- Job: one 3 : 1 step in the wheel gearbox of a toy truck. The same gear serves as first and second step on both sides.
- Datum: the gear's back face, on its shaft.
- Driven by a 10-tooth pinion, module 0.5, shifted out by 0.3 modules. Its axis is 10 mm away, and it covers at least 0 to 2.4 mm.
- Drives a 30-tooth wheel, module 0.5, shifted in by 0.3 modules. Its axis is also 10 mm away, and it lies between 2.7 and 5.2 mm.
- Turns freely on a fixed 2 mm steel shaft.
- Room along the shaft: from −0.1 to 5.5 mm, between fixed faces.
- Speed about 2,700 rpm. Worst load is 14 mN m, with the truck's wheels blocked.
- Greased; 240,000 a year.

Two gears in one piece do the step: a 30-tooth wheel 2.4 mm wide, and a 10-tooth pinion that runs on to 5.3 mm. The pinion is shifted out by 0.3 modules, as ten standard teeth would be undercut, and the wheel is shifted in by as much to keep the 10 mm centres.

At 14 mN m the pinion's teeth carry 14 / 2.5 = 5.6 N over 2.4 mm of face. That is roughly 19 MPa at the root, which acetal takes in short stalls. Acetal also runs well on steel, so the 2.2 mm bore needs no bush.

All teeth lie in one mould half, so wheel and pinion stay concentric. The back runs only 0.1 mm from a fixed face, where a gate's stub would rub. The gate therefore sits in a well 0.6 mm deep.

CAD program (CadQuery, mm):

```python
"""Drive gear."""

import math
import cadquery as cq

SHAFT_FREE = 2.2
BACKLASH, SHIFT = 0.2, 0.3  # in modules; pinions are shifted out and wheels in
PINION = 10
DRIVE_TEETH = 30
DRIVE_MODULE = 0.5
GEAR_FACE = 2.4
GEAR_LENGTH = 5.3


def polar(radius, angle):
    """The point at that radius and angle from the origin."""
    return (radius * math.cos(math.radians(angle)), radius * math.sin(math.radians(angle)))


def gear(module, count, shift, start, end, backlash=BACKLASH):
    """An involute gear along y, 20 degree pressure angle, with a tooth on +x."""
    pitch, angle = module * count / 2, math.radians(20)
    base, tip, root = pitch * math.cos(angle), pitch + module * (0.95 + shift), pitch - module * (1.25 - shift)

    def involute(r):
        a = math.acos(min(base / r, 1))
        return math.tan(a) - a

    def half(r):
        return math.degrees((math.pi / 2 + 2 * shift * math.tan(angle) - backlash / 2) / count + involute(pitch) - involute(r))

    def at(r, side, k):
        return polar(r, 360 * k / count + side * half(r))

    middle = base + 0.45 * (tip - base)
    profile = cq.Workplane("XZ", origin=(0, start, 0)).moveTo(*at(root, -1, 0))
    for k in range(count):
        if k:
            profile = profile.lineTo(*at(root, -1, k))
        profile = (
            profile.lineTo(*at(base, -1, k))
            .threePointArc(at(middle, -1, k), at(tip, -1, k))
            .lineTo(*at(tip, 1, k))
            .threePointArc(at(middle, 1, k), at(base, 1, k))
            .lineTo(*at(root, 1, k))
        )
    return profile.close().extrude(start - end)


GEAR_GATE = (3.5, 0)
GATE_WELL = 0.6


def gate_well(at):
    """Keeps the gate's vestige under the back of the wheel, which runs close to a fixed face."""
    return cq.Workplane("ZX", origin=(at[0], 0, at[1])).circle(2.2 / 2).extrude(GATE_WELL, taper=20)


wheel = gear(DRIVE_MODULE, DRIVE_TEETH, -SHIFT, 0, GEAR_FACE)
pinion = gear(DRIVE_MODULE, PINION, SHIFT, GEAR_FACE, GEAR_LENGTH)

result = (
    wheel.union(pinion)
    .faces(">Y")
    .workplane(origin=(0, GEAR_LENGTH, 0))
    .cskHole(SHAFT_FREE, SHAFT_FREE + 2 * 0.15, 90)
    .cut(gate_well(GEAR_GATE))
)
```
